M8 bolts clamp the arm brackets of a spraying drone to a hollow aluminium beam, 30 mm wide with 2 mm walls, and this part keeps those walls from caving in. Each bolt's head bears on a 7 mm flange against the beam's inner face, and its thread pulls on the bracket outside. The inner wall has a 14.2 mm hole and the outer wall an 8.2 mm one, in line. Bolts are tightened to about 12 kN and stay so under rotor vibration. One product has sixteen, so 16,000 are needed a year.

The clamp force has to pass from the flange to the outer wall without loading the inner one. A plain tube does that: it enters by the 14.2 mm hole, stands on the outer wall round the smaller hole, and ends level with the inner face. That makes it 30 - 2 = 28 mm long.

I use 14 x 2.5 mm tube in 6061-T6. Its 9 mm bore leaves the bolt 0.5 mm a side, and its outside has 0.1 mm a side in the hole, so it stays centred. The ring has 90 mm² of metal, and 12 kN puts 133 MPa in it, about half of what the alloy yields at.

At 16,000 a year the part should have no machining beyond its length. It is sawn from stock tube and tumbled to take off the burrs.

CAD program (build123d, mm):

```python
"""Crush sleeve."""

from functools import cache
from build123d import *

RAIL_W = 30
RAIL_WALL = 2
CRUSH_D, CRUSH_WALL = 14, 2.5  # sleeves round the fork bolts, inside the rails


def turned(profile, axis=Axis.Z):
    """A profile of (radius, height) points, revolved about z or x."""
    with BuildPart() as part:
        with BuildSketch(Plane.XZ if axis == Axis.Z else Plane.XY):
            Polygon(*(profile if axis == Axis.Z else [(h, r) for r, h in profile]), align=None)
        revolve(axis=axis)
    return part.part


def ring(outside, inside, z0, z1):
    return turned([(inside / 2, z0), (outside / 2, z0), (outside / 2, z1), (inside / 2, z1)])


@cache
def make_crush_sleeve():
    return ring(CRUSH_D, CRUSH_D - 2 * CRUSH_WALL, 0, RAIL_W - RAIL_WALL)


result = make_crush_sleeve()
```
